We need the cross-piece that holds the two uprights of a stacker truck's mast together at the top. Take the mast's centre line and the lower end of the mounting pads as datum. Each upright has a steel pad on its rear, 50 mm wide and 145 mm high, and the pads' outer edges are 650 mm apart. A sensor bracket is held on the rear by two M6 screws at ±35 mm, 93 mm up. An M8 x 1 inductive switch passes through at +150 mm, 75 mm up, and looks forward. Moving parts pass 4 mm in front of the pads' rear faces near the middle, and 29 mm elsewhere. The whole truck, 740 kg, is also hoisted by this piece, with two hooks up to 30 mm thick, one on each side of the centre. Indoor use; 200 a year.

The piece must tie two pads, carry threads and take a hoist, all in one plane, so a flat laser-cut plate does it. It is 650 × 145 × 12 mm in S355 and is welded to the pads. Twelve millimetres gives full threads for the M6 screws and the M8 x 1 switch.

A three-cornered eye on each side takes a hook. Its wide end stops at 270 mm, 5 mm short of the pad, and its point faces the middle, where it leaves room for the switch. Corners of 10 mm radius avoid sharp notches. Each eye carries 3.6 kN. The strip above it is 25 mm high and spans about 105 mm: 3,600 × 105 / 8 over a section modulus of 1,280 mm³ gives 37 MPa. No lifting lugs have to be added.

CAD program (CadQuery, mm):

```python
"""Head tie."""

import cadquery as cq

STROKE = 1455  # of the ram and the inner mast; the chains double it
MAST_HALF = 325
MAST_TOP = 2130
TIE_T = 12
TIE_HEIGHT = 145
HEAD_TIE_Z = MAST_TOP - TIE_HEIGHT
EYE_Y, EYE_HEIGHT, EYE_R = (150, 270), 105, 10  # a three-cornered eye in each end of the head tie takes a hoist's hook
INNER_LOW = 45
FOOT_TIE_T = 15
TOP_TIE_T, TOP_TIE_Z = 20, 2005
HEAD_SCREWS = (35, 2078)
LIMIT_AT = ((222, INNER_LOW + STROKE - FOOT_TIE_T / 2), (150, INNER_LOW + TOP_TIE_Z + TOP_TIE_T / 2))
SIDES = (-1, 1)

eye = (
    cq.Workplane("YZ")
    .polyline([(EYE_Y[0], TIE_HEIGHT / 2), *[(EYE_Y[1], (TIE_HEIGHT + side * EYE_HEIGHT) / 2) for side in SIDES]])
    .close()
    .extrude(TIE_T)
    .edges("|X")
    .fillet(EYE_R)
)

tie = (
    cq.Workplane("YZ")
    .center(0, TIE_HEIGHT / 2)
    .rect(2 * MAST_HALF, TIE_HEIGHT)
    .extrude(TIE_T)
    .cut(eye)
    .cut(eye.mirror("XZ"))
)
tie = (
    tie.copyWorkplane(cq.Workplane("YZ"))
    .pushPoints([(side * HEAD_SCREWS[0], HEAD_SCREWS[1] - HEAD_TIE_Z) for side in SIDES])
    .circle(6 / 2)
    .cutBlind(TIE_T)
    .pushPoints([(LIMIT_AT[1][0], LIMIT_AT[1][1] - HEAD_TIE_Z)])
    .circle(8 / 2)  # M8 x 1 for the limit switch
    .cutBlind(TIE_T)
)

result = tie
```
